- Fixed body of a motorised ball screw stage; 600 a year, dry room.
- Datums: centre line (x), motor-end face (y), mounting face (z); mm.
- Customer's plate: M4 at x±25, y9.5/159.5; other mounts: M3 at x±10, y24.5/64.5/104.5/144.5.
- Rails 9 wide, 142 long, on z14 at x±20, mid-length y84.5; seven M3 each, pitch 20 from y19.5. Blocks run above z16.
- Nut boss sweeps x±13.5, down to z6.5; M3 heads at x±11.5, y116.75 stop it.
- Far bearing support on z5.5, y124.5: 5 mm peg, 2 long; M2.5 from below at x±6.5.
- Motor bracket: M3 at x±25, z6; 2 mm dowels at x±18, z9.
- Sensor board 124×9×1.2, copper on its back, back at x−23, centre y84.5, z5.2; M2 at y49.5/143, z6.7. Its plug comes up from below 3.3 nearer the motor, its near end at y18.1, then slides along y into its socket and sits at x−24.4 to −27.1, y21.4–23.4, z2.2–8.2.
- Flag passes outside x−26.6, y31–138.
- Cover's back at x−31.1; M2 at y24.5/144.5, z11.9.
- 3.2 mm sensor cable arrives underneath at x−20.
- Loads: 40 N down, 250 N along the screw.

The base has to hold rails, far support and motor bracket in one line. I mill it from 6061-T6 bar and anodise it black. The rail seats and the peg's bore share a set-up, and the dowel holes are set from them.

It is 60 x 165 x 14. The M4 counterbores, 8 across, then keep 1 mm of metal at the sides and 1.5 at the far end.

A trough 29 wide, open toward the motor, lets the nut boss pass 1 mm above the floor. The 5.5 floor keeps 2.5 under the sunk M3 heads. The trough ends at y 150, so solid metal closes the far end.

Shoulders 1.5 high locate the rails' outer sides and stay 0.5 below the blocks.

The board rests on three lands. Between them the pocket is 0.5 deeper, which keeps the copper off the metal. A 3 mm groove grips the cable above the mounting face, and pads 1.1 thick hold the cover clear of the flag.

The part in CadQuery (millimetres):

```python
"""Base."""

import cadquery as cq

PITCH = {2: 0.4, 2.5: 0.45, 3: 0.5, 4: 0.7}
TAP_DRILL = {2: 1.6, 2.5: 2.05, 3: 2.5, 4: 3.3}
CLEAR = {2: 2.2, 2.5: 2.9, 3: 3.4, 4: 4.5}
HEAD = {2: 3.8, 2.5: 4.5, 3: 5.5}
COUNTERBORE = {2: 4.2, 2.5: 5, 3: 6, 4: 8}
REAM_DRILL, REAM_PAST = {2: 1.8, 5: 4.5}, 0.5  # the drill for a reamed hole; the reamer goes past the pin, and the drill past the reamer
WIDTH = 60
HEIGHT = 32
BASE_L = 165
BASE_H = 14
TRAVEL = 100
OVERTRAVEL = 1.5
MID_Y = 84.5
END_Y = (MID_Y - TRAVEL / 2 - OVERTRAVEL, MID_Y + TRAVEL / 2 + OVERTRAVEL)  # the table's centre at its two hard stops
CHAMFER, CORNER_R = 1, 3


def grid(dx, dy, nx=2, ny=2, x=0, y=0):
    return [(x + dx * (i - (nx - 1) / 2), y + dy * (j - (ny - 1) / 2)) for i in range(nx) for j in range(ny)]


RAIL_X = 20
RAIL_W = 9
RAIL_HOLES = [MID_Y - 5 + y for _, y in grid(0, 20, 1, 7)]
SHOULDER_L, SHOULDER_W, SHOULDER_Z = 140, 2, 15.5
SEAT_X = RAIL_X + RAIL_W / 2
RIDGE_X = SEAT_X + SHOULDER_W
TROUGH_W, TROUGH_L, TROUGH_R = 29, 150, 5
FLOOR_Z = 5.5
CORNER_HOLES, CORNER_SINK = grid(50, 150, y=MID_Y), 4.5
INNER_HOLES, INNER_SINK = grid(20, 40, 2, 4, y=MID_Y), 3
RAIL_SCREWS = [(x, y) for x in (-RAIL_X, RAIL_X) for y in RAIL_HOLES]
RAIL_THREAD, FOOT_THREAD, BOARD_THREAD, COVER_THREAD = 5.8, 5.25, 4.4, 3.7  # depths of its blind threads
POCKET_X, POCKET_L, POCKET_H = -23, 127, 10  # room for the sensor board
RELIEF_X, LAND_W, LAND_Z = -22.5, 5, 4.5  # the board rests on three lands, where it has no copper
FLAG_SLOT_L, PAD_W, PAD_H = 109, 5, 1.1
WELL_W, WELL_Y, WELL_H = 5, (17, 22), 9  # room for the board's plug, open to the underside
WELL_X = POCKET_X - WELL_W / 2
GROOVE_X, GROOVE_W, GROOVE_H, GROOVE_R = -20, 3, 4, 6  # cable groove in the underside
GROOVE = [(GROOVE_X, -GROOVE_W), (GROOVE_X, WELL_Y[0] + WELL_X - GROOVE_X), (WELL_X, WELL_Y[0])]
SHOULDER_Y, SCREW_L = -6.5, 127  # the ball screw's own shoulder and the length of its thread, which place the far support
FAR_Y = SHOULDER_Y + SCREW_L
LEAD_IN = 0.3
BOSS_T = 8
SUPPORT_Y = FAR_Y - 1
SUPPORT_T = 10
SUPPORT_SCREWS = grid(13, 0, 2, 1, y=SUPPORT_Y + SUPPORT_T / 2)
SUPPORT_SEAT = 3.5
PEG_D = 5
PEG_L = 2
PEG_AT, PEG_DEPTH = (0, SUPPORT_Y + SUPPORT_T / 2), PEG_L + REAM_PAST  # its bore in the trough's floor, H7
STOP_SCREWS = grid(23, 0, 2, 1, y=END_Y[1] - WIDTH / 2 + BOSS_T + HEAD[3] / 2)
FOOT_SCREWS = grid(50, 0, 2, 1, y=6)
DOWEL_D, DOWEL_L, DOWEL_OUT, DOWELS = 2, 6, 2.5, grid(36, 0, 2, 1, y=9)  # two dowels set the foot on the base's end face
DOWEL_SEAT_L = DOWEL_L - DOWEL_OUT + REAM_PAST  # they are pressed into the base, m6 in H7
BEAM_Z = 5.2
BOARD_SCREWS = [(y, BEAM_Z + 1.5) for y in (49.5, 143)]  # the first stands inboard, to leave the board's end to the connector
LANDS = [MID_Y - (POCKET_L - LAND_W) / 2, *(y for y, _ in BOARD_SCREWS)]
RELIEFS = [(a + LAND_W / 2, b - LAND_W / 2) for a, b in zip(LANDS, LANDS[1:])]
COVER_X = -WIDTH / 2 - PAD_H
COVER_SCREWS = grid(120, 0, 2, 1, MID_Y, 11.9)
LEFT = (0, -90, 0)
FRONT = (90, 0, 0)
UNDER = (180, 0, 0)


def on_side(x, points):
    return [cq.Location((x, y, z), LEFT) for y, z in points]


def on_front(points):
    return [cq.Location((x, 0, z), FRONT) for x, z in points]


def on_top(z, points, turn=(0, 0, 0)):
    return [cq.Location((x, y, z), turn) for x, y in points]


def drill_depth(m, thread):
    return round(thread + 1.5 * PITCH[m] + 0.05, 1)


def bore(*profile):
    """A turned cutter through (radius, depth) points, with its mouth at the origin."""
    points = [(0, 0), *((r, -depth) for r, depth in profile)]
    return cq.Workplane("XZ").polyline(points).close().revolve(360, (0, 0), (0, 1)).val()


def sink(d, depth):
    return bore((d / 2, 0), (d / 2, depth), (0, depth))


def counterbore(m, depth, seat):
    return bore(
        (COUNTERBORE[m] / 2, 0),
        (COUNTERBORE[m] / 2, seat),
        (CLEAR[m] / 2, seat),
        (CLEAR[m] / 2, depth),
        (0, depth),
    )


def drill_end(d, start, depth):
    return (d / 2, start), (d / 2, depth), (0, depth + 0.3 * d)  # the drill's point


def tap_blind(m, thread):
    return bore((m / 2, 0), (m / 2, thread), *drill_end(TAP_DRILL[m], thread, drill_depth(m, thread)))


def ream_blind(d, depth):
    return bore(
        (d / 2 + LEAD_IN, 0),
        (d / 2, LEAD_IN),
        (d / 2, depth),
        *drill_end(REAM_DRILL[round(d)], depth, depth + REAM_PAST),
    )


def cut_at(body, places, tool):
    return body.cut(cq.Workplane().newObject([tool.moved(place) for place in places]))


def block(x, y, z):
    """A box between two values on each axis."""
    size = [abs(b - a) for a, b in (x, y, z)]
    return cq.Workplane().box(*size).translate((sum(x) / 2, sum(y) / 2, sum(z) / 2))


def span(size, centre=0):
    return centre - size / 2, centre + size / 2


def side_pocket(x, y, length):
    """A round-cornered cutter from x out through the left side."""
    return (
        cq.Workplane("YZ", origin=(x, y, 0))
        .rect(length, 2 * POCKET_H)
        .extrude(-WIDTH)
        .edges("|X")
        .fillet(CORNER_R)
    )


base = block(span(WIDTH), (0, BASE_L), (0, BASE_H)).edges("|Z").chamfer(CHAMFER)
for y, _ in COVER_SCREWS:  # pads hold the cover clear of the flag
    base = base.union(block((COVER_X, -WIDTH / 2), span(PAD_W, y), (0, BASE_H)))
for side in (-1, 1):  # datum shoulders of the rails
    base = base.union(block((side * SEAT_X, side * RIDGE_X), span(SHOULDER_L, MID_Y), (BASE_H, SHOULDER_Z)))

trough = (
    cq.Workplane("XY", origin=(0, 0, FLOOR_Z))
    .rect(TROUGH_W, 2 * TROUGH_L)
    .extrude(HEIGHT)
    .edges("|Z")
    .fillet(TROUGH_R)
)
base = base.cut(trough)

base = base.cut(side_pocket(POCKET_X, MID_Y, POCKET_L))
for start, end in RELIEFS:
    base = base.cut(side_pocket(RELIEF_X, (start + end) / 2, end - start))
# the board's tracks pass under the middle land
base = base.cut(block((RELIEF_X - WIDTH, RELIEF_X), span(2 * LAND_W, LANDS[1]), (-LAND_Z, LAND_Z)))
base = base.cut(block((-WIDTH, -RIDGE_X), span(FLAG_SLOT_L, MID_Y), (0, BASE_H)))

groove_path = cq.Wire.makePolygon([cq.Vector(x, y, 0) for x, y in GROOVE]).fillet(GROOVE_R)
groove = cq.Workplane().newObject(groove_path.offset2D(GROOVE_W / 2)).toPending().extrude(GROOVE_H)
base = base.cut(groove)
well = (
    cq.Workplane()
    .center(WELL_X, sum(WELL_Y) / 2)
    .slot2D(WELL_Y[1] - WELL_Y[0] + WELL_W, WELL_W, 90)
    .extrude(WELL_H)
)
base = base.cut(well)

for m, z, points, depth in ((4, BASE_H, CORNER_HOLES, CORNER_SINK), (3, FLOOR_Z, INNER_HOLES, INNER_SINK)):
    base = cut_at(base, on_top(z, points), counterbore(m, z, depth))
base = cut_at(base, on_top(0, SUPPORT_SCREWS, UNDER), counterbore(2.5, FLOOR_Z, SUPPORT_SEAT))
base = cut_at(base, on_top(FLOOR_Z, [PEG_AT]), ream_blind(PEG_D, PEG_DEPTH))
base = cut_at(base, on_front(DOWELS), ream_blind(DOWEL_D, DOWEL_SEAT_L))
base = cut_at(base, on_top(FLOOR_Z, STOP_SCREWS), sink(3, FLOOR_Z))
base = cut_at(base, on_top(BASE_H, RAIL_SCREWS), tap_blind(3, RAIL_THREAD))
base = cut_at(base, on_front(FOOT_SCREWS), tap_blind(3, FOOT_THREAD))
base = cut_at(base, on_side(POCKET_X, BOARD_SCREWS), tap_blind(2, BOARD_THREAD))
base = cut_at(base, on_side(COVER_X, COVER_SCREWS), tap_blind(2, COVER_THREAD))

result = base
```
